Your part raises and lowers a robot's pen by 25 mm, and lets the pen float upward inside it. Datum: the lead screw's axis on the chassis floor; y toward the rail, z up.

The rail's block has its face at y 27, with M3 threads at x ±7.5, z 18 and 28. The lead nut's flange rests at z 57; its barrel is 8 across and 9 long, with M3 screws at x ±8. The pen holder is 16 wide and 26 tall at the axis, and slides 18 between stops at z 7 and 51, on two 4 mm hardened pins at y ±11. Its front arm starts at y −18.5; its tail ends at y 17, with corners rounded to 1.5. Rubber pads meet you at z 2 (y 20) below and at z 88 (y 23.5) at full lift. A sensor flag mounts on the +x side: M2.5 at y 23.5, z 35 and 43. The screw can push 50 N. 120 yearly.

The holder's stops and the pins' ends lie above and below it, and the rail lies behind, so the piece becomes a C: two jaws on a back. The jaws' inner faces, 44 mm apart, are the stops themselves. They reach to y = −16, 2.5 mm short of the holder's arm.

The upper jaw takes the screw's push. It is 6 mm thick and 24 wide: 50 × 20 / (24 × 6² / 6) = 7 MPa at the root, where a 3.5 mm radius helps. The lower jaw is 5 mm and the back 7 mm, which rises to z = 63 so that it meets the upper pad at the end of the stroke.

The pins must be parallel or the holder binds. Each hole is reamed to 4.02 mm through both jaws in one set-up; the pins slip in, and an M3 set screw from the side holds each. I mill the profile from the side in 6061-T6, tumble it and anodise it.

The part in OpenSCAD (millimetres):

```openscad
// Carriage. A C whose jaws hold the pen holder's two pins; they slip in, and a set screw holds each.
// z = 0 is the ground that the robot stands on, 45 below the chassis floor (FLOOR_Z).

$fn = 96;
EPS = 0.01;

SKIRT_Z = 36;
WALL = 3; // the robot's shell, which lies under the chassis plate
PLATE_T = 6;
BASE_Z = SKIRT_Z + WALL;
FLOOR_Z = BASE_Z + PLATE_T;
BUMPER_T = 2;
CARRIAGE_W = 24;
JAW_END = -16;
JAW_BACK = 20;
CARRIAGE_BACK = 27;
JAW_R = 3.5;
CARRIAGE_Z = FLOOR_Z + BUMPER_T;
LOW_JAW_Z = 52;
HIGH_JAW_Z = 96;
JAW_TOP_Z = 102;
CARRIAGE_TOP_Z = 108;
PIN_D = 4;
PIN_OFF = 11;
PIN_PLAY = 0.02;
PIN_THREAD = 11;
PIN_L = JAW_TOP_Z - CARRIAGE_Z;
PIN_SCREW_Z = (HIGH_JAW_Z + JAW_TOP_Z) / 2;
NUT_D = 8;
NUT_HOLES = 16;
BLOCK_Z = 68;
BLOCK_HOLES = [15, 10];
FLAG_SCREWS_Z = [80, 88];
FLAG_THREAD = 6;
PITCH = [[2.5, 0.45], [3, 0.5], [4, 0.7], [5, 0.8], [6, 1]];
CLEAR = [[2.5, 2.9], [3, 3.4], [4, 4.5], [5, 5.5], [6, 6.6]];
SIDES = [-1, 1];

module bore(d, depth) {
    translate([0, 0, -depth])
        cylinder(d = d, h = depth + EPS);
}

// A blind thread, with its core drilled three pitches deeper.
module tapped(size, depth) {
    pitch = lookup(size, PITCH);
    bore(size, depth);
    bore(size - pitch, depth + 3 * pitch);
}

module carriage_side() {
    offset(r = -JAW_R) offset(delta = JAW_R)
        polygon([
            [JAW_END, CARRIAGE_Z], [CARRIAGE_BACK, CARRIAGE_Z],
            [CARRIAGE_BACK, CARRIAGE_TOP_Z], [JAW_BACK, CARRIAGE_TOP_Z],
            [JAW_BACK, JAW_TOP_Z], [JAW_END, JAW_TOP_Z],
            [JAW_END, HIGH_JAW_Z], [JAW_BACK, HIGH_JAW_Z],
            [JAW_BACK, LOW_JAW_Z], [JAW_END, LOW_JAW_Z]
        ]);
}

difference() {
    rotate([90, 0, 90])
        linear_extrude(CARRIAGE_W, center = true)
            carriage_side();

    translate([0, 0, JAW_TOP_Z]) {
        bore(NUT_D + 0.1, JAW_TOP_Z - HIGH_JAW_Z + EPS);
        for (s = SIDES) {
            translate([s * NUT_HOLES / 2, 0, 0])
                bore(3, JAW_TOP_Z - HIGH_JAW_Z + EPS);
            translate([0, s * PIN_OFF, 0])
                bore(PIN_D + PIN_PLAY, PIN_L + EPS);
        }
    }

    for (s = SIDES)
        translate([CARRIAGE_W / 2, s * PIN_OFF, PIN_SCREW_Z])
            rotate([0, 90, 0])
                tapped(3, PIN_THREAD);

    for (s = SIDES, t = SIDES)
        translate([s * BLOCK_HOLES[0] / 2, JAW_BACK, BLOCK_Z + t * BLOCK_HOLES[1] / 2])
            rotate([90, 0, 0])
                bore(lookup(3, CLEAR), CARRIAGE_BACK - JAW_BACK + EPS);

    for (z = FLAG_SCREWS_Z)
        translate([CARRIAGE_W / 2, (JAW_BACK + CARRIAGE_BACK) / 2, z])
            rotate([0, 90, 0])
                tapped(2.5, FLAG_THREAD);
}
```
